Inside a hollow robot joint, a cable must pass through a shaft that spins at 960 rpm. A sleeve that turns slowly with the joint's output shields it, and also carries the ring magnet by which the joint's angle is read.

Distances run back from the shoulder in the output, where the sleeve's front end rests.

- 0 to 5 mm: seat in the output, 8.04 mm.
- Up to 34.3 mm: spinning shaft, bore 8.4 mm. Its last 3 mm hold a plain bush of 8.06 mm.
- The magnet's hub, bore 7.91 mm, is pushed onto the end. The sensor board starts at 37.5 mm, and the magnet should come within 0.3 mm of it.
- The cable's plug, 6.5 mm across, must pass.
- 60 a year.

Seat, bush and hub set the outside at 8 mm. The open questions are the wall and the material.

The plug needs more than 6.5 mm. A wall of 0.4 mm gives a bore of 7.2 mm, and so 0.35 mm of room on each side. It still leaves 0.2 mm between the tube and the spinning shaft.

The material must not disturb the magnet at its end. Carbon steel would draw the field into the tube, so I take stainless steel 304, which is hardly magnetic. It also bears the bush's rubbing at 960 rpm better than soft aluminium would.

Thin tube of this size is sold by the metre, so the part is one sawn length of 37.2 mm, with no further features. That puts its end, flush with the magnet, 0.3 mm from the board. The front end is bonded into its 5 mm seat.

The part in CadQuery (millimetres):

```python
"""Medium guide tube. It is drawn from its magnet end at z = 0 to its front end at z = 37.2.

The joint's own z values count from the front face of the output bearing, with the output toward +z; the shoulder in the output lies at -4 there.
"""

import cadquery as cq

OUTPUT_BEARING_W = 5
WALL = 2
END_WINDING = 3
CARRIER_T = 4
STAGE_GAP = 1.4
GUIDE_D = 8
GUIDE_BORE = 7.2
BRAKE = (35, 7.5)
MAGNET_GAP = 0.3

stack = 4
rows = (2, 2, 2.5)

z_gear = -OUTPUT_BEARING_W - CARRIER_T - sum(rows) - 2 * STAGE_GAP - 1.2
z_wall = z_gear - WALL
z_stack = z_wall - 1 - END_WINDING
z_back = z_stack - stack
z_web = z_back - (BRAKE[1] + 0.5)
z_shield = z_web - 1.5
z_board = z_shield - 2.5

CARRIER_TOP = -OUTPUT_BEARING_W
GUIDE_TOP = CARRIER_TOP + 1

bore = GUIDE_BORE
outside = GUIDE_D
length = GUIDE_TOP - z_board - MAGNET_GAP

ring = cq.Workplane("XY").circle(outside / 2).circle(bore / 2).extrude(length)

result = ring
```
